- This is the carriage of a miniature slide: a turning screw pushes it along, and a flat track under it stops it from turning.
- Datum: the screw axis and the nut's mid-length.
- Screw: polished stainless steel, 7.94 outside, 5.94 root, six starts, right hand, lead 12.7, flanks 40° included, crests about 0.39 wide.
- Track: flat, 16 wide, 8.5 below the axis.
- Mounting plate: flat, 8.5 above the axis.
- Tray link: four M1.6 screws on either side, 10 apart along the axis and 11.5 across it, centred on the datum. The link expects the side faces 6 from the axis.
- End plates 97 apart; at least 75 of travel is needed.
- Push 25 N in work, 85 N in a jam; screw torque up to 0.23 N m at stall. A run into an end plate at full speed gives up to 370 N and 1 N m for an instant.
- About 70 m of travel a day, greased. It is a wear part that gets replaced. 500 a year plus spares.

Wear decides the material. Acetal runs well on polished stainless steel, and as a plain machined block it is a modest spare. At this volume I mill it from stock and cut the thread, without a mould.

The nut is 18 mm long and leaves 79 mm of travel. About 15 mm of that carries full thread, which gives some 129 mm² of flank, so a jam at 85 N presses with only 0.66 MPa. A run into an end plate presses with 370 / 129 = 2.9 MPa for an instant, and acetal yields at about 60.

The thread clears the screw's crests by 0.1 mm and has about 0.1 mm of axial play. Wide 45° mouths at both ends lead the screw in.

The foot stops 0.1 mm above the track. At stall the screw's torque lands on the foot's edge, 6 mm out: 230 / 6 = 38 N. A run into an end plate makes that 1000 / 6 = 167 N for an instant, which a strip 0.2 mm wide along the foot's 18 mm carries at 46 MPa, still under the yield. The top is 8 mm above the axis and passes 0.5 mm under the mounting plate.

The link's holes are tapped 3.2 mm deep in both side faces and keep over 1.4 mm of wall to the thread.

The model, in CadQuery:

```python
"""Nut. The origin is on the screw axis at mid-length; z runs along the screw, and x points up, away from the track."""

import math
import cadquery as cq

INCH = 25.4
M16 = 1.6
M16_CORE = 1.25
DRILL_POINT = 118
BASE_GAP = 8.5
SCREW_D, PITCH, STARTS = INCH * 5 / 16, INCH / 12, 6
LEAD = PITCH * STARTS
THREAD_ANGLE = 40
NUT_L, NUT_W, NUT_TOP, NUT_GAP = 18, 12, 8, 0.1
NUT_BORE, NUT_TIP_GAP, NUT_GROOVE_W = 6.3, 0.1, 0.42
NUT_HOLES, NUT_THREAD, NUT_DRILL = (11.5, 10), 3.2, 3.9  # in both side faces


def half_section(*corners):
    """The outline, in (diameter, z) points, that is revolved about z."""
    return cq.Workplane("XZ").polyline([(d / 2, z) for d, z in corners]).close()


def drill_point(d):
    return d / 2 / math.tan(math.radians(DRILL_POINT / 2))


def tapped_hole(major, core, thread, depth):
    """A blind tapped hole down from z = 0: thread, core and drill point."""
    section = half_section((0, 0), (major, 0), (major, -thread), (core, -thread), (core, -depth), (0, -depth - drill_point(core)))
    return section.revolve(360, (0, 0), (0, 1)).val()


def thread_groove(floor_d, mouth_d, floor_w):
    """One turn of a right-hand groove that starts on +x at z = 0."""
    mouth_w = floor_w + abs(mouth_d - floor_d) * math.tan(math.radians(THREAD_ANGLE / 2))
    section = half_section((floor_d, -floor_w / 2), (mouth_d, -mouth_w / 2), (mouth_d, mouth_w / 2), (floor_d, floor_w / 2))
    helix = cq.Wire.makeHelix(LEAD, LEAD, floor_d / 2)
    return section.sweep(cq.Workplane(obj=helix), isFrenet=True, clean=False).val()


NUT_MAJOR_D = SCREW_D + 2 * NUT_TIP_GAP
NUT_MOUTH_D = 9.4

nut = cq.Workplane("XY").box(NUT_TOP + BASE_GAP - NUT_GAP, NUT_W, NUT_L, centered=(False, True, True)).translate((NUT_GAP - BASE_GAP, 0, 0))

end, sink = NUT_L / 2, (NUT_MOUTH_D - NUT_BORE) / 2
bore = half_section((0, end), (NUT_MOUTH_D, end), (NUT_BORE, end - sink), (NUT_BORE, sink - end), (NUT_MOUTH_D, -end), (0, -end))
nut = nut.cut(bore.revolve(360, (0, 0), (0, 1)))

hole = tapped_hole(M16, M16_CORE, NUT_THREAD, NUT_DRILL)
for side in (1, -1):
    side_face = cq.Plane(origin=(0, side * NUT_W / 2, 0), xDir=(1, 0, 0), normal=(0, side, 0))
    holes = cq.Workplane(side_face).rarray(*NUT_HOLES, 2, 2).eachpoint(lambda loc: hole.moved(loc), useLocalCoordinates=True)
    nut = nut.cut(holes)

groove = thread_groove(NUT_MAJOR_D, NUT_BORE - 0.4, NUT_GROOVE_W)
for turn in (-2, -1, 0):
    starts = [(0, 0, start * PITCH + turn * LEAD) for start in range(STARTS)]
    grooves = cq.Workplane("XY").pushPoints(starts).eachpoint(lambda loc: groove.moved(loc), useLocalCoordinates=True)
    nut = nut.cut(grooves, clean=False)

result = nut
```
